- A one-way valve for the inlet of a pool robot's filter cassette: suction opens it, and it shuts when the pump stops, so dirt stays in as the cassette is lifted out
- Seat: a flat, level face, 30.8 x 130.4 mm with 3 mm corners; its centre is the datum
- Slot in the seat: 18 x 124 mm, its centre 3.5 mm to the left of the datum
- Five studs, 10.3 mm to the right, at 28 mm pitch about the centre: 3 mm necks, with 4.6 mm heads that start 1.5 mm above the seat
- Flow up through the slot: about 7.5 m³/h
- Chlorinated water, sand, leaves
- 40,000 a year, replaceable by hand

A flat sheet can be seal and hinge at once, so there is no pin to jam with sand. EPDM withstands chlorinated water and stretches over the stud heads by hand. A steel-rule die cuts outline and holes together, with no mould to pay for.

The thickness is 1.5 mm, to fill the space under the heads. It bends easily enough: from the studs to the free edge is 24 mm, and with a modulus near 5 MPa a pressure of only 100 Pa over the slot lifts that edge about 2 mm.

The outline is 30.4 x 130 mm, 0.2 mm inside the seat all round, so it does not catch as the cassette is handled. It overlaps the slot by 2.7 mm at the free edge and 3 mm at each end. The five holes are 3 mm, the size of the necks, which keeps the flap from shifting off that narrow overlap.

The part in CadQuery (millimetres):

```python
"""Inlet flap. The centre of its seat, the datum, lies at (0, 52, 0); z points up from the seat."""

import cadquery as cq

INLET_Y = 52
INLET_L = 124
COLLAR_X = 15.4
FLAP_T = 1.5
STUD_X = 10.3
STUD_D = 3
FLAP_STUDS = [(STUD_X, INLET_Y + k * 28) for k in range(-2, 3)]

studs = cq.Workplane("XY").pushPoints(FLAP_STUDS).circle(STUD_D / 2).extrude(FLAP_T)

flap = (
    cq.Workplane("XY", origin=(0, INLET_Y, 0))
    .rect(2 * (COLLAR_X - 0.2), 2 * (INLET_L / 2 + 3.2 - 0.2))
    .extrude(FLAP_T)
    .edges("|Z")
    .fillet(3 - 0.2)
    .cut(studs)
)

result = flap
```
